A rail runs along each lower flank of an underwater vehicle and has to end somewhere. This piece ends it smoothly over the tail.

- Datum: the rail's aft end face. Its section is 31 mm wide at 59 mm from the hull's axis, a line just inside the skin, and tops out at 70.5 mm; the flanks lean in 18 degrees, with 3 mm corners. The rail is bonded on a 1 mm bed of elastic sealant, which lifts it that much farther out; the heights given here leave the bed out.
- The hull is 125 mm across up to 57 mm aft of the datum, then narrows along a 200 mm radius.
- The hull tube ends 17 mm aft of the datum. A 4.5 mm hole in its 2 mm wall, 9.4 mm aft, lies over an M4 thread in the tail's spigot.
- The piece must come off before the tube does.
- Immersed to 50 m; knocks in handling.
- Yearly need: 20.

The underside must follow a cylinder that turns into a curve, and the top must fade on its own line. Sintered PA12 makes both in one piece without a tool.

It is 114 mm long and begins 0.4 mm behind the rail with the same section, set 1 mm farther out. The rail lies on 1 mm of sealant and this piece sits straight on the hull, so with its top at 70.5 mm the joint would show a 1 mm step; at 71.5 mm the two are flush. That section holds for 47 mm. Then height and width shrink together, from 9 mm above the hull to about 1.3 mm, and from 30.6 mm to 7 mm where the flanks meet the hull. Straight lines join the sections, with bends of about 10 degrees at most; a smooth loft through them would swell by more than half a millimetre a side next to the screw. The small blunt end is deliberate: a feather edge would print ragged and break.

One M4 x 12 screw passes 4 mm of nylon and the tube's wall and takes about 6 mm of thread in the spigot. It holds fairing and tube together, so it has to come out before the tube can. Its head sits in an 8.2 mm recess, 5 mm deep.

CAD program (build123d, mm):

```python
"""Rail tail. x runs aft from its fore face, 0.4 mm behind the rail's end; z points outward from the hull's axis, though the rail lies on a lower flank."""

import math
from build123d import *

HULL_R = 62.5
TUBE_X, TAIL_X, TAIL_END_X = 245, 1135, 1312
HULL_SCREW_IN = 8  # from each end of the tube
TAIL_CURVE_X = 1175
TAIL_CURVE_R = 200
TAIL_ANGLE = 22
FAIRING_SEAT = 66.5
RAIL_FOOT, RAIL_HALF, RAIL_TOP, RAIL_LEAN, RAIL_CORNER = 59, 15.5, 70.5, 18, 3
RAIL_TAIL_ROWS = ((1118, RAIL_HALF, RAIL_TOP + 1), (1140, 15.5, 71.5), (1165, 15.5, 71.5), (1188, 15, 69.5), (1205, 12, 65.5), (1220, 8, 60.5), (1232, 4.5, 55.5))  # x, half width, top; the first three stand 1 mm farther out, as the rail does on its sealant
CLEARANCE = {3: 3.4, 4: 4.5}
UPRIGHT = (Align.CENTER, Align.CENTER, Align.MIN)
HANGING = (Align.CENTER, Align.CENTER, Align.MAX)


def polar(r, angle):
    return r * math.cos(math.radians(angle)), r * math.sin(math.radians(angle))


HULL_SCREWS_X = (TUBE_X + HULL_SCREW_IN, TAIL_X - HULL_SCREW_IN)


def outline(*points, plane=Plane.XY):
    """A closed sketch through points; a third number makes the edge up to that point an arc of that radius (clockwise if positive)."""
    with BuildSketch(plane) as sketch:
        with BuildLine():
            for a, b in zip(points, points[1:] + points[:1]):
                RadiusArc(a[:2], b[:2], b[2]) if len(b) > 2 else Line(a[:2], b[:2])
        make_face()
    return sketch.sketch


def drill(places, d, depth):
    with Locations(*places):
        Cylinder(d / 2, depth, align=HANGING, mode=Mode.SUBTRACT)


def spot_face(places, d, height=20):
    with Locations(*places):
        Cylinder(d / 2, height, align=UPRIGHT, mode=Mode.SUBTRACT)


def tail_curve(x0, inset, end_x):
    """The tail's outline, or the inside of its wall, from where it starts to narrow to end_x; x counts from x0."""
    drop, run = polar(TAIL_CURVE_R - inset, TAIL_ANGLE)
    x, r = TAIL_CURVE_X + run, HULL_R - TAIL_CURVE_R + drop
    return (TAIL_CURVE_X - x0, HULL_R - inset), (x - x0, r), (end_x - x0, r - (end_x - x) * math.tan(math.radians(TAIL_ANGLE)))


def cut_hull(x0):
    """Hollows a fairing to the hull that it lies on; x counts from x0."""
    start, bend, end = tail_curve(x0, 0, TAIL_END_X)
    revolve(outline((HULL_R - x0, 0), (HULL_R - x0, HULL_R), start, (*bend, TAIL_CURVE_R), end, (end[0], 0)), Axis.X, mode=Mode.SUBTRACT)


def rail_section(x, half=RAIL_HALF, top=RAIL_TOP):
    height = RAIL_TOP - RAIL_FOOT
    crown = half - height * math.tan(math.radians(RAIL_LEAN)) * half / RAIL_HALF
    with BuildSketch(Plane.YZ.offset(x)) as sketch:
        Polygon((-half, top - height), (half, top - height), (crown, top), (-crown, top), align=None)
        fillet(sketch.vertices().group_by(Axis.Y)[-1], RAIL_CORNER * half / RAIL_HALF)
    return sketch.sketch


def fairing_screw(x, recess=8.2):
    drill([Pos(x, 0, FAIRING_SEAT)], CLEARANCE[4], 10)
    spot_face([Pos(x, 0, FAIRING_SEAT)], recess)


x0 = RAIL_TAIL_ROWS[0][0]
with BuildPart() as tail:
    loft([rail_section(x - x0, half, top) for x, half, top in RAIL_TAIL_ROWS], ruled=True)  # a smooth loft would swell beside the screw
    cut_hull(x0)
    fairing_screw(HULL_SCREWS_X[1] - x0)

result = tail.part
```
